- Presses two neighbouring passes of a tubular heater on the outer wall of an oven's chamber, so that their heat goes into the wall.
- 24 an oven, 48,000 a year.
- Datum: an M4 stud welded to the wall, midway between the passes.
- Heater: 6.5 mm tube lying on the wall, passes 26 apart between centres.
- Stud: its foot is 5.5 across and 0.8 high, with a little weld round it. Full thread starts 2.0 above the wall. A nut goes on it over a washer 12 across and 1.6 thick.
- Room: on one wall, upright sensor tubes begin 19.5 from the stud, beyond one of the passes.
- The heater's sheath reaches 500 °C and grows and shrinks with every run; the clamp must keep pressing.

At 48,000 a year a press tool pays, so the clamp is blanked, pierced and formed from strip. At 500 °C zinc plating would not last; 1.2 mm stainless 304 needs no coating.

It is a saddle. The middle lies on the wall, and two wings lie 6.5 mm higher, on top of the tubes. Each wing is formed 3° past that position, toward the wall. The program draws the clamp tightened, with its wings level; formed to that shape it would touch the tubes but not press them, so the press tool must add the 3°. As the nut draws the middle down, they spring back and keep pressing while the heater grows and shrinks.

The saddle is 17 mm wide outside. That leaves 1.25 mm to each tube and 12.2 mm of flat inside for the 12 mm washer. The 6.5 mm hole clears the stud's foot by 0.5 mm all round, with room for its weld. Clamp and washer together are 2.8 mm thick, so the nut seats above the start of the thread at 2.0.

Over its wings the clamp measures 38 mm. Each reaches 6 mm past its tube's centre and ends 0.5 mm short of the sensor tubes.

CAD program (OpenSCAD, mm):

```openscad
// Heater clamp. A saddle that its nut draws down on the wall; each wing presses one pass of the heater.
// Drawn tightened; before that, each wing slopes 3 degrees toward the wall

$fn = 96;

HEATER_D = 6.5;
CLAMP_W = 16;
CLAMP_T = 1.2;
CLAMP_HOLE = 6.5;
CLAMP_L = 38;
CLAMP_SEAT = 17;

BEND_R = CLAMP_T;  // inside radius of the bends
CORNER_R = 2;      // corners of the wings
eps = 0.01;

function arc(c, r, from, to, n = $fn / 4) =
    [for (i = [0 : n]) let (a = from + (to - from) * i / n) c + r * [cos(a), sin(a)]];

// Section of the folded strip, across the heater; its ends run past the wings by eps
module section() {
    outer_r = BEND_R + CLAMP_T;
    foot = [CLAMP_SEAT / 2 - outer_r, outer_r];
    shoulder = [CLAMP_SEAT / 2 + BEND_R, HEATER_D - BEND_R];
    end = CLAMP_L / 2 + eps;

    half = concat(
        arc(foot, outer_r, -90, 0),
        arc(shoulder, BEND_R, 180, 90),
        [[end, HEATER_D], [end, HEATER_D + CLAMP_T]],
        arc(shoulder, outer_r, 90, 180),
        arc(foot, BEND_R, 0, -90)
    );
    polygon(concat(half, [for (i = [len(half) - 1 : -1 : 0]) [-half[i].x, half[i].y]]));
}

// Outline from above, with the hole for the stud
module plan() {
    difference() {
        offset(r = CORNER_R) offset(delta = -CORNER_R)
            square([CLAMP_W, CLAMP_L], center = true);
        circle(d = CLAMP_HOLE);
    }
}

intersection() {
    rotate([90, 0, 90])
        linear_extrude(CLAMP_W + 2 * eps, center = true) section();
    translate([0, 0, -eps])
        linear_extrude(HEATER_D + CLAMP_T + 2 * eps) plan();
}
```
